Job: the cross wall at each end of the robot's welded frame, 1,000 a year. One design should serve front and rear.

Datum: top of the floor plate, centreline, and the wall's inner face.
- Two webs, 290 to 300 from the centreline and 174 high, end on the inner face.
- Outside them the castor bridges have their tops at 100, out to 440. A castor screw ends in the bridge's top at 350.
- The end cover's sunk floor rests at 174 and is screwed down 28 outward of the face, 120 each side of the centreline. The cover's raised corners lie at 189 and need support from a person's weight.
- At the rear, a battery pad 400 wide bears on the face between 131 and 157, and a plug comes out at 80 on the centreline. At the front, scanner and switch cables pass near the middle. One switch cable is tied to a saddle on the wall's outer face, which an M4 screw holds 163 left of the centreline, looking outward, at height 142. A 12 mm bundle passes at 267, height 124.
- The whole robot, 480 kg, is slung from four points on the two walls, with shackles that need 25 mm holes.

One sheet can be wall, cover seat and lifting point, so I cut it by laser from 5 mm S235, fold it once, tap it and weld it in. The top edge folds outward into a 42 flange, which stiffens the wall and takes the cover's two M5 screws.

Three upright slots of 60 x 100 pass plugs and cables. They end at height 122, so the battery's pad lies on solid metal, but for the saddle's tapped M4 hole. That hole is in both walls; at the rear it stays empty, and is too small to matter to a pad 400 wide. Beyond the webs the wall narrows to wings that lie on the castor bridges and are welded to them; a 16 mm notch clears each castor screw.

On each wing a horn rises to 189 and bears the cover's corner. It also holds the 25 mm sling hole. If only two of the four slings pull, each takes 480 x 9.81 / 2 = 2,350 N. Over the 17.5 of metal above the hole, that is 2,350 / (2 x 17.5 x 5) = 13 MPa in shear.

The model, in OpenSCAD:

```openscad
// Bulkhead. The origin is on the ground under the robot's middle, with X outward and Z up:
// the floor plate's top is at Z = 38, the wall's inner face at X = 490.

$fn = 96;
eps = 0.01;

CLEARANCE = 30;
RIM_Z = 230;
WELL_Z = 215;
WALL = 3;
FLOOR_T = 8;
FLOOR_Z = CLEARANCE + FLOOR_T;
FRAME_Z = WELL_Z - WALL;
WEB_Y = 290;
WEB_T = 10;
BULKHEAD_X = 490;
BULKHEAD_T = 5;
BULKHEAD_HALF = 440;
FLANGE = 42;
BEND_R = 6;  // inside the bend
WEB_OUT = WEB_Y + WEB_T;
BULKHEAD_PORTS = [for (y = [-85, 0, 85]) [y, 110]];
BULKHEAD_PORT = [100, 60];
LANE_Y = 267;
LANE_D = 30;
BULKHEAD_PORT_Z = 162;
SHELF_Z = 190;
FLANGE_SCREWS = [for (y = [-120, 120]) [518, y]];
CASTOR_H = 128;
BRIDGE_T = 10;
WING_NOTCH_Y = 350;
TREAD_Z = RIM_Z - WALL;
// the bulkhead's horns bear the cover's corners, and take the lifting slings
HORN_Y = 335;
HORN_R = 8;
SHACKLE_HOLES = [for (y = [-405, 405]) [y, 197]];
SHACKLE_D = 25;
SADDLE_EYE = 13;
TIE = [150, 180];  // saddle for a cable tie, its screw eye toward +Y

function arc(centre, r, from, to, steps = 24) =
    [for (i = [0 : steps])
        let (a = from + (to - from) * i / steps)
        centre + r * [cos(a), sin(a)]];

// The section of the bent sheet, in X and Z.
module folded() {
    outer = BEND_R + BULKHEAD_T;
    centre = [BULKHEAD_X + outer, FRAME_Z - outer];
    polygon(concat(
        [[BULKHEAD_X + FLANGE, FRAME_Z]],
        arc(centre, outer, 90, 180),
        [[BULKHEAD_X, FLOOR_Z], [BULKHEAD_X + BULKHEAD_T, FLOOR_Z]],
        arc(centre, BEND_R, 180, 90),
        [[BULKHEAD_X + FLANGE, FRAME_Z - BULKHEAD_T]]
    ));
}

// Extrudes a profile in Y and Z through the wall's thickness.
module wall(over = 0) {
    translate([BULKHEAD_X - over, 0, 0])
        rotate([90, 0, 90])
            linear_extrude(BULKHEAD_T + 2 * over)
                children();
}

module discs(points, d) {
    for (p = points)
        translate(p) circle(d = d);
}

module port() {
    hull()
        for (s = [-1, 1])
            translate([0, s * (BULKHEAD_PORT[0] - BULKHEAD_PORT[1]) / 2])
                circle(d = BULKHEAD_PORT[1]);
}

module wing_cut(z0, z1) {
    translate([BULKHEAD_X - 1, WEB_OUT, z0])
        cube([FLANGE + 2, BULKHEAD_HALF - WEB_OUT + 1, z1 - z0]);
}

module horn() {
    hull() {
        translate([HORN_Y, SHELF_Z - eps])
            square([BULKHEAD_HALF - HORN_Y, 1]);
        for (y = [HORN_Y + HORN_R, BULKHEAD_HALF - HORN_R])
            translate([y, TREAD_Z - HORN_R]) circle(HORN_R);
    }
}

module sheet() {
    difference() {
        rotate([90, 0, 0])
            linear_extrude(2 * BULKHEAD_HALF, center = true)
                folded();

        wall(eps) {
            for (p = BULKHEAD_PORTS)
                translate(p) port();
            discs([for (s = [-1, 1]) [s * LANE_Y, BULKHEAD_PORT_Z]], LANE_D);
            discs([TIE + [SADDLE_EYE, 0]], 4);
            // over a castor's screw
            discs([for (s = [-1, 1]) [s * WING_NOTCH_Y, CASTOR_H + BRIDGE_T]], 16);
        }

        for (p = FLANGE_SCREWS)
            translate([p[0], p[1], FRAME_Z - BULKHEAD_T - eps])
                cylinder(d = 5, h = BULKHEAD_T + 2 * eps);

        // each wing lies on a castor bridge
        for (m = [0, 1])
            mirror([0, m, 0]) {
                wing_cut(FLOOR_Z - 1, CASTOR_H + BRIDGE_T);
                wing_cut(SHELF_Z, FRAME_Z + 1);
            }
    }
}

module bulkhead() {
    difference() {
        union() {
            sheet();
            for (m = [0, 1])
                mirror([0, m, 0]) wall() horn();
        }
        wall(eps) discs(SHACKLE_HOLES, SHACKLE_D);
    }
}

bulkhead();
```
